Needed: 3,000 rods a year that carry an air piston's thrust to three levers in a gripper. Heights are from the rod's seat on the piston, in the lowest position; the rod rises 4.8 mm.

- Piston: socket 12 mm across above the seat. Below it, 2 mm of room for a 6 × 1.5 O-ring, then an M6 thread from 3.5 to 13.7 mm deep, open at the far end for a key.
- Seal 12 × 20 × 4 at 11.1 to 15.1 mm, renewed from the piston's end.
- Bush, 12 mm bore, at 15.1 to 20.1 mm; the rod enters it from below.
- Levers, 120° apart: round ends 4 mm across and 3 mm thick, centred at 22.6 mm. They come to 2.5 mm from the axis, and their centres stay 4.5 to 4.75 mm from it.
- Above: a blind well 11.6 mm across, roof at 31.8 mm.
- Load, shared by the levers: 643 N up, 554 N down.

The shank runs in a seal and the groove bears hard lever ends, so the rod is 420 stainless steel, turned, then induction-hardened and ground there. The stud stays soft.

The shank is 11.94 mm for the 12 mm bush. The levers' groove is 4.06 mm wide and starts at 20.57 mm, just above the bush, so its edge never enters it. The neck is 4.5 mm across, 0.25 mm clear of the lever ends; pulling down it sees 554/15.9 = 35 MPa. Its roots have 0.5 mm radii.

The head is 11 mm across and 2 mm high. That covers the levers' contact lines and fits the well, with 0.37 mm left above it at full stroke.

At the piston's end a 20° ramp grows from a 10.8 mm shoulder to the full shank. A new seal slides up it and never crosses the groove. The M6 stud is 13.3 mm long, plain for 3 mm under the O-ring, with a 3 mm hexagon socket in its end.

The model, in OpenSCAD:

```openscad
// Rod.

$fn = 96;
eps = 0.01;

EDGE = 0.3;  // usual chamfer
SEAL_RAMP = 20;  // degrees, where a sliding seal is pushed onto its track
PLAY = 0.06;  // in sliding and centring fits; plating, or pressing the bush in, takes 0.02 to 0.04 of it
DRILL_POINT = 118;
M6 = [6, 1];
ROOF_Z = 32;
SPIGOT_Z = 9.5;
PIVOT_Z = 48.2;
PISTON_STROKE = 4.8;
LEVER_HEAD_D = 4;
ROD_GROOVE_W = LEVER_HEAD_D + PLAY;  // ground
PISTON_H = ROOF_Z - SPIGOT_Z - PISTON_STROKE;
SOCKET_DEPTH = 4;
ROD_BORE_D = 12;
ROD_D = ROD_BORE_D - PLAY;
ROD_Z = SPIGOT_Z + PISTON_H - SOCKET_DEPTH;
SHOULDER_D = 10.8;  // the U-ring goes on from this end, back first, and never meets the levers' groove
ROD_RAMP_L = (ROD_D - SHOULDER_D) / 2 / tan(SEAL_RAMP);
NECK_D = 4.5;
ROD_HEAD_D = 11;
ROD_HEAD_H = 2;
ROD_FILLET = 0.5;
NECK_H = PIVOT_Z - PISTON_STROKE / 2 - ROD_GROOVE_W / 2 - ROD_Z;
ROD_L = NECK_H + ROD_GROOVE_W + ROD_HEAD_H;
STUD_L = 13.3;
STUD_EDGE = 0.7;
KEY_AF = 3;  // hexagon socket in the stud's end
KEY_DEPTH = 3;
KEY_DRILL_L = 4;

function point_length(d) = d / 2 / tan(DRILL_POINT / 2);

// The room of a hole along -z: chamfered mouth, full size and drill point.
module blind_hole(d, depth) {
    rotate_extrude()
        polygon([
            [0, eps], [d / 2 + EDGE + eps, eps], [d / 2, -EDGE],
            [d / 2, -depth], [0, -depth - point_length(d)]
        ]);
}

r = ROD_D / 2;
head_r = ROD_HEAD_D / 2;
stud_r = M6[0] / 2;
under_head = NECK_H + ROD_GROOVE_W;

// Half section as (radius, height), with the roots of stud and neck filleted.
module rod_section() {
    intersection() {
        offset(r = -ROD_FILLET) offset(delta = ROD_FILLET)
            polygon([
                [-1, -STUD_L], [stud_r - STUD_EDGE, -STUD_L], [stud_r, STUD_EDGE - STUD_L],
                [stud_r, 0], [SHOULDER_D / 2, 0], [r, ROD_RAMP_L],
                [r, NECK_H - EDGE], [r - EDGE, NECK_H], [NECK_D / 2, NECK_H],
                [NECK_D / 2, under_head], [head_r - EDGE, under_head], [head_r, under_head + EDGE],
                [head_r, ROD_L - EDGE], [head_r - EDGE, ROD_L], [-1, ROD_L]
            ]);
        translate([0, -STUD_L - 1])
            square([ROD_D, STUD_L + ROD_L + 2]);
    }
}

difference() {
    rotate_extrude() rod_section();
    translate([0, 0, -STUD_L]) {
        rotate([180, 0, 0]) blind_hole(KEY_AF, KEY_DRILL_L);
        translate([0, 0, -eps])
            cylinder(r = (KEY_AF + PLAY) / 2 / cos(30), h = KEY_DEPTH + eps, $fn = 6);
    }
}
```
